- Passes a fingertip's press through the underside of a small quadcopter to a switch inside.
- Datum: inner face of the 0.9 mm cover, which has a round 4.9 mm hole.
- The switch's stem is 1.8 mm in diameter. Its tip stands 1.7 mm above the datum, in line with the hole. It moves 0.25 mm at 2 N and returns by itself.
- The machine stands on feet 0.5 mm high, and the table must not press the button.
- It must not fall out, nor hold the switch down when released.
- A hard press is 20 N.
- One for each machine, 100,000 a year.

A stepped round button needs no alignment at assembly, and the cover traps it without any fastening. It is moulded in ABS and parted under its flange.

The 4.6 mm cap runs in the hole with 0.15 mm of play all round. It stands 0.2 mm proud, enough to feel but well short of the table. The 6 mm flange is 0.9 mm thick and overlaps the hole by 0.55 mm.

A 2.4 mm nub ends 1.4 mm above the datum and leaves 0.3 mm to the stem. That gap keeps tolerances from holding the switch down, and makes the full travel 0.55 mm. The nub is wider than the stem, so it still covers it when the button sits off centre. At 20 N the contact pressure is 20 / 2.5 = 8 MPa.

The part in CadQuery (millimetres):

```python
"""Power button."""

import cadquery as cq

SKIN = 0.9
BOARD_Z = 4.5
BUTTON_D = 4.6
BUTTON_FLANGE = 6
BUTTON_PROUD = 0.2
BUTTON_GAP = 0.3
SWITCH = (4.2, 2.8, 1.4)
SWITCH_STEM = (1.8, 0.5)


def turned(*profile):
    """A profile of (radius, z) points revolved about z."""
    return cq.Workplane("XZ").polyline(profile).close().revolve(360, (0, 0, 0), (0, 1, 0))


top, face, nub = BOARD_Z - SWITCH[2] - SWITCH_STEM[1] - BUTTON_GAP - SKIN, -SKIN - BUTTON_PROUD, SWITCH_STEM[0] / 2 + 0.3

result = turned((0, face), (BUTTON_D / 2 - 0.3, face), (BUTTON_D / 2, face + 0.3), (BUTTON_D / 2, 0), (BUTTON_FLANGE / 2, 0), (BUTTON_FLANGE / 2, SKIN), (nub, SKIN), (nub, top), (0, top))
```
